- Holds a tonearm on a turntable's deck and sets its distance from the platter's spindle.
- Datum: deck's top face and the axis of its 98 mm bore, 227 mm from the spindle. The deck is 15 mm thick.
- The arm's pivot must reach any distance from 211 to 223 mm, then be locked.
- A steel ring under the deck, 112 mm outside, has two M4 holes on a 44.5 mm radius, at 33° and 213°.
- The arm's mount has a 29.96 mm spigot, 20 mm long, with a 29 mm waist from 6.5 to 13.5 mm below its flange. The flange rests 25 mm above the deck. It must turn and lock.
- Below the mount a 20 mm pillar hangs to 17 mm under the deck's top.
- An M8 stud stands on the base's axis, up to 3 mm below the deck's top.
- The deck is earthed through the base and the mount: a lead from the deck ends in an M3 solder tag, screwed on under the base.
- Visible; 200 a year.

Turning an off-centre seat changes the arm's distance without a slide. Reaching 211 mm takes at least 16 mm of offset; I put the 30 mm seat 20 mm off the axis.

The piece is turned from aluminium 6061, 120 mm across and 39.5 mm high, 25 mm of it above the deck, then bored off-centre and anodised. Its 97.9 mm spigot is 14.5 mm deep, 0.5 mm less than the deck, so the ring below clamps the deck and not the spigot. The two M4 heads sink into the top.

A 52 mm pocket from below leaves a 20 mm web for the mount. It clears the pillar and also the stud, with 2 mm to spare. An M5 set screw, reached through a hole in the side, bears on the mount's waist, so any mark it makes stays clear of the fit. An M3 thread in the pocket's roof takes the earth tag. Anodising insulates, so this thread and the M5 one are tapped after it.

The model, in FreeCAD:

```python
"""Arm base."""

import math
import FreeCAD as App
import Part
from FreeCAD import Vector


def polar(r, angle, about=(0, 0)):
    return about[0] + r * math.cos(math.radians(angle)), about[1] + r * math.sin(math.radians(angle))


PITCH = {2: 0.4, 2.5: 0.45, 3: 0.5, 4: 0.7, 5: 0.8}  # ISO coarse threads
BASE_R = 60
BEVEL_H = 2.5
BASE_H = 25
ARM_OFFSET = 20
CLAMP_SCREWS, CLAMP_HEAD, CLAMP_SINK, SPARE_HOLE = [polar(44.5, a) for a in (213, 33)], 8, 4.2, (-24, -32)
BASE_BORE, BASE_SPIGOT, BASE_WEB, BASE_POCKET, TAG_XY = 98, 14.5, 20, 52, (-20.5, -ARM_OFFSET)  # underside
MOUNT_SEAT = 30
MOUNT_SCREW_Z = 10
MOUNT_SCREW_SINK = 30


def holes(places, d, depth, z=0):
    """Cutters from height z, upward for a positive depth and downward for a negative one."""
    direction = Vector(0, 0, math.copysign(1, depth))
    return [Part.makeCylinder(d / 2, abs(depth), Vector(x, y, z), direction) for x, y in places]


def tapped(places, d, depth, z=0):
    """Blind threads, drilled three pitches deeper."""
    pitch = PITCH[d]
    drilled = depth + math.copysign(3 * pitch, depth)
    return holes(places, d, depth, z) + holes(places, d - pitch, drilled, z)


r, spigot, height = BASE_R, (BASE_BORE - 0.1) / 2, BASE_SPIGOT + BASE_H
side = Vector(BASE_R, -ARM_OFFSET, BASE_H - MOUNT_SCREW_Z)
inward = Vector(-1, 0, 0)

profile = [
    (0, -BASE_SPIGOT),
    (spigot - 1, -BASE_SPIGOT),
    (spigot, -BASE_SPIGOT + 1),
    (spigot, 0),
    (r - 0.5, 0),
    (r, 0.5),
    (r, BASE_H - BEVEL_H),
    (r - 8, BASE_H),
    (0, BASE_H),
]
outline = Part.makePolygon([Vector(x, 0, z) for x, z in profile + profile[:1]])
base = Part.Face(outline).revolve(Vector(0, 0, 0), Vector(0, 0, 1), 360)

cutters = (
    holes([(0, -ARM_OFFSET)], MOUNT_SEAT, height, -BASE_SPIGOT)
    + holes([(0, -ARM_OFFSET)], BASE_POCKET, height - BASE_WEB, -BASE_SPIGOT)
    + [Part.makeCylinder(5 / 2, BASE_R, side, inward)]
    + [Part.makeCylinder(6.5 / 2, MOUNT_SCREW_SINK, side, inward)]
    + tapped([TAG_XY], 3, 7, BASE_H - BASE_WEB)
    + holes(CLAMP_SCREWS, 4.5, height, -BASE_SPIGOT)
    + holes(CLAMP_SCREWS, CLAMP_HEAD, -CLAMP_SINK, BASE_H)
    + tapped([SPARE_HOLE], 3, -5, BASE_H)
)
for cutter in cutters:
    base = base.cut(cutter)

result = base.removeSplitter()
Part.show(result)
```
